- Side door of a fast charger: passes the cooling air, and opens for work on modules or fans. One hangs on each side.
- Datum: the cabinet's rear face at the door's mid-height.
- Recess: 338 mm forward, 1410 mm high, 25 mm deep, open to the rear.
- Three hinges, 80 mm long, at mid-height and 575 mm above and below. Their pins lie 5 mm forward and 17 mm inside the cabinet's side face. The door swings 115°.
- Air: 1500 m³/h at about 3 m/s, through an area centred 156 mm forward. A foam seal surrounds it on the door's inside, 226 x 1360 mm within.
- A louvre and filter pack hangs inside on four M4 studs, 70 mm either side of that centre and 664 mm above and below.
- Three lock pins stand inside, 295 mm forward, at mid-height and 500 mm above and below.
- Rain, snow, road salt, -25 to 45 °C.
- 1600 a year.

1500 m³/h is 0.417 m³/s, so 3 m/s needs 0.139 m² of opening. The door gets 787 slots, 5 mm wide: 763 are 37 mm long, and 24 short ones fill the ends of the staggered columns. Together they open 0.139 m². The field measures 209 x 1306 mm and stays inside the seal.

With that many equal openings, turret punching suits the part: one tool makes all the long slots and a second the short ones. The sheet is 2 mm steel DC01, bent, and electro-galvanised under its powder coat, since road salt would soon start rust at the edges of so many slots.

The door is 335 x 1404 mm, which leaves 3 mm at the front, top and bottom. Its edges are folded 20 mm deep to stiffen the perforated sheet, and end 5 mm short of the recess's floor. Three notches, 82 mm long, let the hinges through the rear fold.

Hinges, studs and slots all lie symmetrically about mid-height. The same door, turned upside down, therefore fits the other side, and one part covers all 1600.

CAD program (build123d, mm):

```python
"""Vent door. Alike at both ends, so that one piece serves both sides. Every second column is staggered, and ends in half slots."""

from build123d import *
from build123d.topology import SkipClean

X, Y, Z = Vector(1, 0, 0), Vector(0, 1, 0), Vector(0, 0, 1)
BOTH = (-1, 1)  # left, right
T = 2  # sheet of body and doors; all bends have an inside radius of one thickness
HALF = 400
RETURN = 25
VENT_X = 156
VENT_W = 335
VENT_H = 1404
DOOR_DEPTH = 20
JAMB_Y = HALF - RETURN
SLOT_W, SLOT_L, SLOT_PITCH, ROW_PITCH, SLOT_COLUMNS, SLOT_ROWS = 5, 37, 8.5, 42.3, 25, 31
HINGE_L = 80
HINGE_D = 10
HINGE_STAND = 8
VENT_HINGES = (-575, 0, 575)
LOUVRE_STUDS = [(a * 70, b * 664) for a in BOTH for b in BOTH]


def front(x=0):
    """Sketch plane (y, z), facing +x."""
    return Plane.YZ.offset(x)


def side(y=0):
    """Sketch plane (x, z), facing -y."""
    return Plane.XZ.offset(-y)


def about(centre, points):
    return [(centre[0] + u, centre[1] + v) for u, v in points]


def outline(on, points):
    """A face through corners (u, v) or (u, v, radius)."""
    with BuildSketch(on) as sketch:
        Polygon(*[p[:2] for p in points], align=None)
        for u, v, radius in (p for p in points if len(p) > 2):
            fillet(sketch.vertices().sort_by_distance((u, v, 0))[0], radius)
    return sketch.sketch


def oblong(on, w, h, r=0, at=((0, 0),)):
    with BuildSketch(on) as sketch:
        with Locations(*at):
            if 2 * r == w == h:
                Circle(w / 2)
            elif 2 * r >= min(w, h):
                SlotOverall(max(w, h), min(w, h), rotation=90 * (h > w))
            elif r:
                RectangleRounded(w, h, r)
            else:
                Rectangle(w, h)
    return sketch.sketch


def circles(on, d, at=((0, 0),)):
    with BuildSketch(on) as sketch:
        with Locations(*at):
            Circle(d / 2)
    return sketch.sketch


def prism(on, points, length, mode=Mode.ADD):
    extrude(outline(on, points), length, dir=on.z_dir, mode=mode)


def fold(on, points, t, length, r=None):
    """A folded sheet: one face runs through the points, the metal lies to their left."""
    r, line = r or t, [Vector(p) for p in points]
    normals = [Z.cross(b - a).normalized() for a, b in zip(line, line[1:])]
    near, far = [], []
    for p, before, after in zip(line, normals[:1] + normals, normals + normals[-1:]):
        q, turn = p + (before + after) * t / (1 + before.dot(after)), before.cross(after).Z
        radii = ((), ()) if abs(turn) < 1e-9 else ((r + t,), (r,)) if turn > 0 else ((r,), (r + t,))
        near.append((p.X, p.Y, *radii[0]))
        far.append((q.X, q.Y, *radii[1]))
    prism(on, near + far[::-1], length)


def tray(on, w, h, depth, t):
    """A sheet w x h over its four flanges, with relieved corners; it opens along the plane's normal."""
    for across, wide, long in ((on.x_dir, w, h), (on.y_dir, h, w)):
        section = Plane(on.origin, across, across.cross(on.z_dir))
        fold(section.offset(2.5 * t - long / 2), [(-wide / 2, depth), (-wide / 2, 0), (wide / 2, 0), (wide / 2, depth)], t, long - 5 * t)
        legs = [(s * (wide - t) / 2, (depth + 2.5 * t) / 2) for s in BOTH]
        extrude(oblong(section, t, depth - 2.5 * t, at=legs), long / 2 - t - 0.3, both=True)


def holes(on, d, depth, at=((0, 0),)):
    extrude(circles(on, d, at), depth, mode=Mode.SUBTRACT)


def windows(on, w, h, depth, r=0, at=((0, 0),)):
    extrude(oblong(on, w, h, r, at), depth, mode=Mode.SUBTRACT)


half_slot = SLOT_L - ROW_PITCH / 2
whole, half = [], []
for column in range(SLOT_COLUMNS):
    x, rows = VENT_X + (column - (SLOT_COLUMNS - 1) / 2) * SLOT_PITCH, SLOT_ROWS - column % 2
    whole += [Pos(x, 0, (row - (rows - 1) / 2) * ROW_PITCH) for row in range(rows)]
    half += [Pos(x, 0, s * (rows + 0.5) * ROW_PITCH / 2) for s in BOTH if column % 2]
punch, half_punch = (extrude(oblong(side(HALF + 1), SLOT_W, length, SLOT_W / 2), T + 2).solid() for length in (SLOT_L, half_slot))
with BuildPart() as part:
    tray(Plane((VENT_W / 2, HALF, 0), X, -Y), VENT_W, VENT_H, DOOR_DEPTH, T)
    windows(front(), HINGE_D + 3, HINGE_L + 2, T, at=[(JAMB_Y + HINGE_STAND, z) for z in VENT_HINGES])
    holes(side(HALF), 4, T, about((VENT_X, 0), LOUVRE_STUDS))  # flush studs under the paint
    with SkipClean():
        add([at * punch for at in whole] + [at * half_punch for at in half], mode=Mode.SUBTRACT, clean=False)

result = part.part
```
